Design the weather cover over a cargo drone's electronics, 50 a year. It sits on the hub, an octagon 640 across flats, on a foam seal 2 mm thick when squeezed. Heights are from the cover's underside, places from the hub's centre.

Sixteen screws hold it, two on each flat: 313 out and 88 to each side. Each has a fixed metal sleeve 6 across with a 12 mm head. The hub is aluminium; in the sun the cover may get 40 degrees hotter than when it was fitted.

Under it, the tallest thing is the flight controller, 80 x 54 at the centre, 43 high. It carries two antennas with M12 threads and 28 mm feet, at 10 behind the centre and 235 to each side, and a stick-on satellite puck 55 across, 225 ahead of the centre. Those need level seats. Rain, grit and rotor wash; hands will lift it off by its edges.

A shell this wide, at 50 a year, suits vacuum forming: one male tool, ABS sheet, then trimming and drilling on the router, and paint against the sun. The wall is 1.9.

Every face has to leave the tool, so the sides lean in and the roof rises in flat facets to 66. That leaves 19 or more over the controller. The facets stiffen a thin sheet better than one flat lid would. Wells 45 high give antennas and puck their level seats, with walls that slope gently so the sheet isn't drawn thin. The antenna holes are 12.5.

At the corners the shell is set back to leave a flat flange for the sleeves' heads. The sun heats the cover before the shaded hub, so the hub's own growth can't be counted on: for ABS, 325 mm x 0.00009 x 40 is 1.2 mm at a screw. Holes of 8 around the 6 mm sleeves would leave only 1 mm all round, and the cover would jam on the sleeves 0.2 mm short of its full growth. So the holes are 9, 1.5 mm clear all round: the cover can move and doesn't buckle or crack, and the 12 mm heads still cover them.

The part in CadQuery (millimetres):

```python
"""Canopy."""

from math import cos, radians, sin, tan
import cadquery as cq

ARMS, FIRST_ARM = 8, -22.5
PITCH = 360 / ARMS
HUB_FLAT = 320
HUB_CORNER = 12
POST_R = 313
POST_Y = 88
CANOPY_T = 1.9
CANOPY_H = 66
CANOPY_FACETS = ((0, (311, 0), (307, 14)), (0, (307, 14), (266, 54)), (0, (266, 54), (170, CANOPY_H)), (PITCH / 2, (315, 0), (309, 26)))  # turn from an arm, foot, head
WELL_Z, SHELF_Z, WELL_SLOPE = 45, 61, 25
NOSE_WELL = ((-330, -115), (-145, -70), (-125, 0), (-145, 70), (-330, 115))
SIDE_WELL = ((-30, 330), (-15, 170), (35, 115), (125, 130), (125, 215), (50, 330))
SIDE_SHELF = ((10, 160), (45, 35), (110, 35), (140, 160))
TAIL_SHELF = ((330, 105), (160, 85), (145, 0), (160, -85), (330, -105))
ANTENNA_X = 10
ANTENNA_Y = 235
ANTENNA_THREAD = 12
CANOPY_HOLE = 9  # 1.5 clear around a 6 mm sleeve, for the 1.2 that the canopy grows there in the sun
SIDES = (1, -1)


def turned(point, angle):
    a = radians(angle)
    return (point[0] * cos(a) - point[1] * sin(a), point[0] * sin(a) + point[1] * cos(a))


ARM_TURNS = [FIRST_ARM + PITCH * k for k in range(ARMS)]
POST_HOLES = [turned((POST_R, s * POST_Y), a) for a in ARM_TURNS for s in SIDES]
ANTENNA_HOLES = [(ANTENNA_X, s * ANTENNA_Y) for s in SIDES]


def hub(z, height):
    """The eight-sided outline of the hub as a prism, up from z."""
    across_corners = 2 * HUB_FLAT / cos(radians(PITCH / 2))
    return cq.Workplane("XY", origin=(0, 0, z)).polygon(ARMS, across_corners).extrude(height)


def well_outline(well, z, grow):
    outline = cq.Wire.makePolygon([cq.Vector(x, y, z) for x, y in well], close=True)
    return outline.offset2D(grow, "intersection")[0]


def canopy_body(inset):
    """The canopy as a solid; with the wall as inset, the room under it."""
    body = hub(-inset, CANOPY_H)
    for turn, (r0, z0), (r1, z1) in CANOPY_FACETS:
        for arm in ARM_TURNS:
            normal = cq.Vector(*turned((z1 - z0, 0), arm + turn), r0 - r1).normalized()
            foot = cq.Vector(*turned((r0, 0), arm + turn), z0) - normal * inset
            along = cq.Vector(*turned((0, 1), arm + turn), 0)
            outside = cq.Workplane(cq.Plane(foot, along, normal)).rect(3 * HUB_FLAT, 3 * HUB_FLAT).extrude(HUB_FLAT)
            body = body.cut(outside)

    across = lambda well: [(x, -y) for x, y in well[::-1]]
    wells = [(well, floor) for end, side, floor in ((NOSE_WELL, SIDE_WELL, WELL_Z), (TAIL_SHELF, SIDE_SHELF, SHELF_Z)) for well in (end, side, across(side))]
    for well, floor in wells:
        outlines = [
            well_outline(well, floor - inset + height, 1 + inset * tan(radians(WELL_SLOPE / 2)) + height / tan(radians(WELL_SLOPE)))
            for height in (0, CANOPY_H - floor + 5)
        ]
        body = body.cut(cq.Workplane(obj=cq.Solid.makeLoft(outlines, True)))
    return body


flange = (
    hub(0, CANOPY_T)
    .edges("|Z")
    .fillet(HUB_CORNER)
    .pushPoints(POST_HOLES)
    .circle(CANOPY_HOLE / 2)
    .cutBlind(CANOPY_T)
)

# flat-bottomed holes, down from the floor of the side wells
antenna_bores = (
    cq.Workplane("XY", origin=(0, 0, WELL_Z + 1))
    .pushPoints(ANTENNA_HOLES)
    .circle((ANTENNA_THREAD + 0.5) / 2)
    .extrude(-5)
)

result = flange.union(canopy_body(0)).cut(canopy_body(CANOPY_T)).cut(antenna_bores)
```
